The upper half of an underwater vehicle's flooded nose fairing. Two are needed a year. Datum: the nose tip on the level seam; x to port, y aft.

- Meets a lower shell along a half circle of 725 mm radius, except within x ±245, where the flat top of a sonar array lies level with the seam.
- At y = 725 it is cemented to a 6 mm deck panel: flat top 800 mm wide, round sides of 325 mm outside radius.
- Glue-line outline of the nose pane: x ±338; front edge y = 98 in the middle, 175 at the corners; rear edge 312 and 440.
- The deck pane enters from behind: y = 505 in the middle, 690 at x ±340.
- An 84 mm sonar body stands through at (0, 310). Its 104 mm head sits 20 mm above the skin, and the shell must lift off over it.
- At the tip, a shelf 300 mm wide and 10 mm thick lies on the seam. An 11 mm cable runs 24 mm above the seam.
- M6 screws: 28 mm above the seam at 67 degrees either side of ahead; 17 mm above it at 18 degrees, into sonar mounts that must carry no skin load.
- Seawater, 4 knots.

Flow at 4 knots presses with only ½ × 1,025 × 2.06² = 2.2 kPa, so the shape matters more than strength. I vacuum-form ABS to a 6 mm wall, which matches the deck panel's thickness. The sheet must start at 12 mm: over a former with an upright end at y = 725, 0.83 m² of plan stretches to 1.65 m², which halves the thickness on average. The shell rises upright from its rim and then curves inward, so it lifts off a simple former without undercuts.

The router then cuts both window openings to the glue line, with 6 mm corners where its cutter turns. The rear edge of the nose opening bulges into a round of 108 mm, so the sonar head has 2 mm of room all round when the shell lifts off over it.

At the tip, one notch 302 mm wide and 11 mm high clears the shelf. A second, 32 mm wide and 36 mm high, lets the shell lift off over the cable.

The two side screws get 6.6 mm holes. The two at the bow get 9 mm, because that play keeps the skin from pushing on the sonar mounts.

CAD program (build123d, mm):

```python
"""Upper nose."""

import math
from collections import namedtuple
from functools import cache
from build123d import *

PITCH = {3: 0.5, 4: 0.7, 5: 0.8, 6: 1, 8: 1.25, 10: 1.5, 12: 1.75, 16: 1.5}
CLEAR = {3: 3.4, 5: 5.5, 6: 6.6, 8: 9, 10: 11, 12: 13.5, 16: 16.5}
DOWN = (0, 0, -1)
ON_BASE = (Align.CENTER, Align.CENTER, Align.MIN)
HANGING = (Align.CENTER, Align.CENTER, Align.MAX)
Bore = namedtuple("Bore", "at along d depth kind sink", defaults=("plain", 0))


def polar(r, angle, z):
    return (r * math.cos(math.radians(angle)), r * math.sin(math.radians(angle)), z)


BODY_R, HULL_X, SKIN = 325, 400, 6
NOSE_R = BODY_R + HULL_X  # also the y of the nose's centre
BOND = 0.2  # gap at the screwed seam with the lower shell; half of it lies above the seam's plane
ROUTED_R = 6  # corners that the router leaves
DECK_WINDOW_X, DECK_WINDOW_Y = 340, (505, 690, 3230)  # y: tip of the arc, front corners, rear edge
NOSE_WINDOW_X, NOSE_WINDOW_FORE, NOSE_WINDOW_AFT = 338, (98, 175), (312, 440)  # y: middle, corners
SEAM_ANGLE, BOW_SEAM_ANGLE = 5, 3  # the seam screws stand so far above the seam
NOSE_BEARING, BOW_BEARING = 67, 18  # the seam screws round the nose, from straight ahead
BOW_SEAM_HOLE = 9  # with play, so that the skin carries none of the sonars
SHELF_R = 150
SHELF_T = 10
SHELF_BACK = 100
SONAR_Y = 310
SONAR_HOLE = 108


def bore(holes):
    """Cuts a table of holes into the part in hand."""
    for hole in holes:
        with Locations(Plane(hole.at, z_dir=-Vector(hole.along)).offset(1)):
            Cylinder(hole.d / 2, hole.depth + (1 if hole.kind == "blind" else 1.5), align=HANGING, mode=Mode.SUBTRACT)
        with Locations(Plane(hole.at, z_dir=hole.along)):
            if hole.sink:
                Cone(hole.sink / 2, 0, hole.sink / 2, align=ON_BASE, mode=Mode.SUBTRACT)
            if hole.kind == "blind":
                core, deep = (hole.d - PITCH[hole.d]) / 2, hole.depth + 3 * PITCH[hole.d]
                Cylinder(core, deep, align=ON_BASE, mode=Mode.SUBTRACT)
                with Locations((0, 0, deep)):
                    Cone(core, 0, 0.6 * core, align=ON_BASE, mode=Mode.SUBTRACT)


NOSE_AXIS = Axis((0, NOSE_R, 0), DOWN)


@cache
def nose_form(inset):
    """The upper half of the nose, so far inside its outer face. Its tip lies at the origin."""
    with BuildPart() as nose:
        with BuildSketch(Plane.XZ.offset(-NOSE_R)):
            SlotCenterToCenter(2 * HULL_X, 2 * (BODY_R - inset))
            Rectangle(NOSE_R + 1, BODY_R + 1, align=(Align.MIN, Align.MIN), mode=Mode.INTERSECT)
        revolve(axis=NOSE_AXIS, revolution_arc=180)
    return nose.part


SHELL_RIM = Plane.XY.offset(BOND / 2)


@cache
def nose_shell():
    with BuildPart() as shell:
        add(nose_form(0))
        add(nose_form(SKIN), mode=Mode.SUBTRACT)
        split(bisect_by=SHELL_RIM)
    return shell.part


def deck_window_plan(gap=0):
    tip, shoulder, end = DECK_WINDOW_Y
    with BuildSketch() as plan:
        with BuildLine():
            front = ThreePointArc((-DECK_WINDOW_X + gap, shoulder), (0, tip + gap), (DECK_WINDOW_X - gap, shoulder))
            Polyline(front @ 1, (DECK_WINDOW_X - gap, end - gap), (-DECK_WINDOW_X + gap, end - gap), front @ 0)
        make_face()
        fillet(plan.vertices().group_by(Axis.Y)[0], ROUTED_R)
    return plan.sketch


def nose_window_plan(gap=0):
    x = NOSE_WINDOW_X - gap
    with BuildSketch() as plan:
        with BuildLine():
            front = ThreePointArc((-x, NOSE_WINDOW_FORE[1] + gap), (0, NOSE_WINDOW_FORE[0] + gap), (x, NOSE_WINDOW_FORE[1] + gap))
            rear = ThreePointArc((-x, NOSE_WINDOW_AFT[1] - gap), (0, NOSE_WINDOW_AFT[0] - gap), (x, NOSE_WINDOW_AFT[1] - gap))
            Line(front @ 0, rear @ 0)
            Line(front @ 1, rear @ 1)
        make_face()
        fillet(plan.vertices(), ROUTED_R)
        with Locations((0, SONAR_Y)):
            Circle(SONAR_HOLE / 2, mode=Mode.SUBTRACT if gap else Mode.ADD)
    return plan.sketch


def seam_hole(centre, bearing, rise=SEAM_ANGLE, d=CLEAR[6]):
    """A seam screw's hole, on the round about centre; bearing 0 looks ahead and 90 to port."""
    level = Vector(polar(1, bearing - 90, 0))
    out = level * math.cos(math.radians(rise)) + Vector(0, 0, math.sin(math.radians(rise)))
    return Bore(tuple(Vector(centre) + level * HULL_X + out * BODY_R), tuple(-out), d, SKIN)


NOSE_SEAM_HOLES = [seam_hole((0, NOSE_R, 0), side * bearing, *sizes) for bearing, *sizes in ((NOSE_BEARING,), (BOW_BEARING, BOW_SEAM_ANGLE, BOW_SEAM_HOLE)) for side in (-1, 1)]
SHELF_NOTCH = (SHELF_R + 1, SHELF_T + 1)
LEAD_NOTCH = (16, 36)  # for the projector's cable, so that the cover lifts off it

with BuildPart() as nose:
    add(nose_shell())
    extrude(deck_window_plan(), amount=BODY_R + 1, mode=Mode.SUBTRACT)
    extrude(nose_window_plan(), amount=BODY_R + 1, mode=Mode.SUBTRACT)
    for half_width, height in (SHELF_NOTCH, LEAD_NOTCH):
        Box(2 * half_width, 2 * SHELF_BACK, 2 * height, mode=Mode.SUBTRACT)
    bore(NOSE_SEAM_HOLES)

result = nose.part
```
